Vacuum reaches a turning hollow shaft through a screw-in rotary fitting. This part connects the two and also carries a home-position flag. Distances run rearward from the rear bearing's inner ring.

- It must bear on that ring (5 mm bore, 6.5 outside) through a 7.5 mm hole in the motor cap, which ends at 1.
- Shaft: 4.98 mm, ends at 8.5, with an M3 set screw on its flat at 4.5.
- Fitting: M5 × 0.8 stud with a 7.8 mm sealing washer, tightened to 1 N m. The stud reaches to 9.5.
- Flag: 0.5 mm sheet with its front face at 14, hole 6.6 mm with a flat 3.05 mm from the axis. It must be centred, held at one angle and clamped by the washer.
- A light barrier's arm, 5 mm thick, passes in front of the flag, down to 5 mm from the axis.
- 40 N either way along the axis; 600 rpm; airtight.
- 3,000 a year.

Brass C360 cuts and taps quickly, and all but one flat and the screw hole is round, so the part is turned from bar.

A 6.4 mm nose, 2 mm long, passes through the cap's hole and bears on the inner ring alone. The 11 mm hub behind it gives the M3 screw 3 mm of thread and keeps 1 mm clear of the cap. From there a 7.2 mm neck runs 7 mm to the flag, which leaves room for the 5 mm barrier arm.

The 5 mm shaft bore stops 0.3 mm past the shaft's end. Beyond it the hole is tapped M5, with about 4.9 mm of the stud engaged. The washer seals only against the flag, which lies metal on metal on its shoulder, so thread locker laid all round the stud seals the port. A sealant that can be undone fills the 0.02 mm of play between shaft and bore, and the set screw holds the part on.

The end is a 6.5 mm seat with a flat 3 mm from the axis, which centres and clocks the flag. It is 0.4 mm high, so the 0.5 mm flag stands proud and the washer clamps it. At 1 N m that is roughly 1 / (0.2 × 0.005) = 1,000 N on about 7 mm² of shoulder, or 140 MPa, to be checked for denting on first parts.

CAD program (OpenSCAD, mm):

```openscad
// Adapter. z = 0 is the hub's front face, 2 mm behind the bearing's inner ring, and z points rearward.
// Sizes that end in _AT count forward from the motor's mounting face.

$fn = 96;
eps = 0.01;

LEAD_IN = 0.3;
SET_SCREW_D = 3;
FRONT_CAP_L = 5;
STACK_L = 25;
REAR_CAP_L = 8;
MOTOR_L = FRONT_CAP_L + STACK_L + REAR_CAP_L;
CAP_FLOOR = 1;  // behind each bearing
REAR_BEARING_AT = -MOTOR_L + CAP_FLOOR;
SHAFT_D = 5;
ADAPTER_AT = -39;
ADAPTER_L = 12;
ADAPTER_D = 7.2;
ADAPTER_HUB_D = 11;
ADAPTER_HUB_L = 5;
ADAPTER_NOSE_D = 6.4;
ADAPTER_NOSE_L = REAR_BEARING_AT - ADAPTER_AT;  // it stops on the rear bearing's inner ring
ADAPTER_SCREW_Z = ADAPTER_HUB_L / 2;
FLAG_T = 0.5;
FLAG_SEAT_D = 6.5;
FLAG_FLAT_X = 3;
FLAG_SEAT_L = FLAG_T - 0.1;  // the flag stands proud, so that the fitting's washer clamps it

// A round piece, from corners given as [diameter, z].
module turned(corners) {
    rotate_extrude()
        polygon([for (c = corners) [c[0] / 2, c[1]]]);
}

// A circle with one flat, on its +x side.
module flatted(diameter, flat_x) {
    difference() {
        circle(d = diameter);
        translate([flat_x, -diameter / 2])
            square(diameter);
    }
}

module body() {
    turned([
        [0, -ADAPTER_NOSE_L],
        [ADAPTER_NOSE_D, -ADAPTER_NOSE_L],
        [ADAPTER_NOSE_D, 0],
        [ADAPTER_HUB_D - 2 * LEAD_IN, 0],
        [ADAPTER_HUB_D, LEAD_IN],
        [ADAPTER_HUB_D, ADAPTER_HUB_L - LEAD_IN],
        [ADAPTER_HUB_D - 2 * LEAD_IN, ADAPTER_HUB_L],
        [ADAPTER_D, ADAPTER_HUB_L],
        [ADAPTER_D, ADAPTER_L],
        [0, ADAPTER_L]
    ]);
    // the flag's seat
    translate([0, 0, ADAPTER_L - eps])
        linear_extrude(FLAG_SEAT_L + eps)
            flatted(FLAG_SEAT_D, FLAG_FLAT_X);
}

// bored for the shaft as far as z = 6.8, tapped M5 beyond
module bore() {
    turned([
        [0, -ADAPTER_NOSE_L - eps],
        [SHAFT_D + 2 * (LEAD_IN + eps), -ADAPTER_NOSE_L - eps],
        [SHAFT_D, -ADAPTER_NOSE_L + LEAD_IN],
        [SHAFT_D, ADAPTER_L + FLAG_SEAT_L + eps],
        [0, ADAPTER_L + FLAG_SEAT_L + eps]
    ]);
}

difference() {
    body();
    bore();
    translate([0, 0, ADAPTER_SCREW_Z])
        rotate([0, 90, 0])
            cylinder(d = SET_SCREW_D, h = ADAPTER_HUB_D);
}
```
